Two blowers in a clean cabinet draw air from a suction space and press it into a plenum below. The deck between these spaces carries them and the electrics. Datum: the cabinet's middle and the rear wall's face.

The side walls stand at ±645 mm. The front wall is 470 mm from the rear wall at this level and leans back 5 degrees. All edges must be airtight.

Each blower weighs 2.8 kg and has a 170 x 90 mm outlet, centred at ±300 mm and 291 mm forward, with four M6 bolts at ±102 and ±52 mm round it. A baffle of 260 x 198 mm hangs below each outlet.

Screwed on from above with 4.2 mm tapping screws, as right of the middle (seen from the front)/forward in mm: supply carrier 0/108 and 0/364, terminals 500/266 and 500/406, lamp ballast 570/76 and 570/236. An M6 earth stud stands at 480/46.

With spent filters the plenum is about 450 Pa above the suction space: 450 x 1.29 x 0.47 = 273 N upward. Dry room air; 300 pieces yearly.

A shallow tray suits a floor that must be welded tight on four sides. It is laser cut from 1.5 mm DC01 and folded, with 14 mm flanges turned up: long enough for the press brake, and a face to weld along each wall. The front flange leans 5 degrees to lie flat on the sloping wall. The bends leave a gap of about 3 x 3 mm at each of the four corners, through which air would leak from the plenum back to the suction space. These gaps are therefore filled with neutral silicone sealant, from above and before the blowers go in. This is done after coating, as powder does not stick to silicone.

The two openings are 170 x 90 mm, the size of the blower outlets, so no edge stands in the air. The bolt holes are 7.5 mm and clear the M6 bolts, whose nuts are welded underneath, by 0.75 mm all round. Pilot holes of 3.3 mm take the screws of the electrics, so these are fitted from above without reaching into the plenum. The earth stud has a 6.5 mm hole.

Pressure is the main load. Taken as a strip from front to rear, the deck sees 273 x 0.47 / 8 = 16 N m. Beside the openings 950 mm of width remain: 16 000 / (950 x 1.5² / 6) = 45 MPa, which mild steel bears easily.

It is powder coated with the threads and the earth stud masked.

The part in FreeCAD (millimetres):

```python
"""Blower deck.

Origin: the cabinet's middle, 236 mm forward of the rear wall's face, at the floor's underside.
x runs to the right seen from the front, y to the rear, z up.
"""

import FreeCAD as App
import Part
from FreeCAD import Vector
from math import cos, radians, tan

WIDTH = 1460
SHEET, BEND = 1.5, 1.5  # casing sheet, inside radius
CORNER = SHEET + BEND
PILOT = 3.3
M6_CLEAR = 7.5
SIDES = (-1, 1)
BASE = 675
SLOPE, POST_Y = 5, -15  # lean of the front, and where it starts
POST_W = 85
INNER = WIDTH / 2 - POST_W
DECK = 1602
REAR_Y = 590
RIM = 14
WALL_D = 52
AIR_Y = 354
BLOWER_X = 300
THROAT = (170, 90)
BLOWER_BOLTS = [(a * 102, b * 52) for a in SIDES for b in SIDES]
IMPELLER_AT = (0, 55, 110)
CARRIER_SCREWS = (-128, 128)
TERMINALS_AT, TERMINAL_SCREWS, BALLAST_AT, BALLAST_SCREWS = (500, -100), (-70, 70), (570, 80), (-80, 80)
EARTH_AT = (480, 190)
DECK_SCREWS = [(x, y + v) for (x, y), row in ((TERMINALS_AT, TERMINAL_SCREWS), (BALLAST_AT, BALLAST_SCREWS)) for v in row]


def front_y(z, d=0):
    """y at height z, d behind the face of the posts."""
    return POST_Y + (z - BASE) * tan(radians(SLOPE)) + d / cos(radians(SLOPE))


def section(points, normal, radius=CORNER, t=SHEET):
    """Section of bent sheet; the metal lies to the left of the points, seen against the normal."""
    left = [normal.cross(b - a).normalize() for a, b in zip(points, points[1:])]

    def skin(d):
        """Lines and bends at d to the left of the points."""
        edges = []
        start = points[0] + left[0] * d
        for point, a, b in zip(points[1:], left, left[1:]):
            centre = point + (a + b) * (radius / (1 + a.dot(b)))
            bend = [centre - v * (radius - d) for v in (a, (a + b).normalize(), b)]
            edges.append(Part.LineSegment(start, bend[0]).toShape())
            edges.append(Part.Arc(*bend).toShape())
            start = bend[2]
        edges.append(Part.LineSegment(start, points[-1] + left[-1] * d).toShape())
        return edges

    first = Part.LineSegment(points[0] + left[0] * t, points[0]).toShape()
    last = Part.LineSegment(points[-1], points[-1] + left[-1] * t).toShape()
    return Part.Face(Part.Wire(skin(0) + [last] + skin(t)[::-1] + [first]))


def holes(places, d, depth=2 * CORNER):
    """Cutters for round holes through the floor."""
    return [Part.makeCylinder(d / 2, depth, Vector(x, y, -depth / 2)) for x, y in places]


def pan(width, front, back, rim, lean=0, t=SHEET):
    """A floor with four flanges turned up; the front one may lean in."""
    corner = 2 * t
    nose = corner * tan(radians(45 + lean / 2))
    x = width / 2 - corner
    y = back - corner
    lengthwise = section(
        [Vector(-x, front + rim * tan(radians(lean)), rim), Vector(-x, front, 0), Vector(-x, back, 0), Vector(-x, back, rim)],
        Vector(1, 0, 0), corner, t,
    ).extrude(Vector(2 * x, 0, 0))
    crosswise = section(
        [Vector(-width / 2, y, rim), Vector(-width / 2, y, 0), Vector(width / 2, y, 0), Vector(width / 2, y, rim)],
        Vector(0, -1, 0), corner, t,
    ).extrude(Vector(0, front + nose - y, 0))
    return lengthwise.fuse(crosswise).removeSplitter()


def shelf(z, t=SHEET):
    return pan(2 * INNER, front_y(z, WALL_D + SHEET) - AIR_Y, REAR_Y - AIR_Y, RIM, SLOPE, t)


cutters = [
    Part.makeBox(*THROAT, 2 * CORNER, Vector(s * BLOWER_X - THROAT[0] / 2, -IMPELLER_AT[1] - THROAT[1] / 2, -CORNER))
    for s in SIDES
]
cutters += holes([(s * BLOWER_X + x, y - IMPELLER_AT[1]) for s in SIDES for x, y in BLOWER_BOLTS], M6_CLEAR)
cutters += holes([EARTH_AT], 6.5)
cutters += holes(DECK_SCREWS + [(0, y) for y in CARRIER_SCREWS], PILOT)

# the gaps at the four corners are filled with silicone sealant after coating
result = shelf(DECK).cut(cutters)
Part.show(result)
```
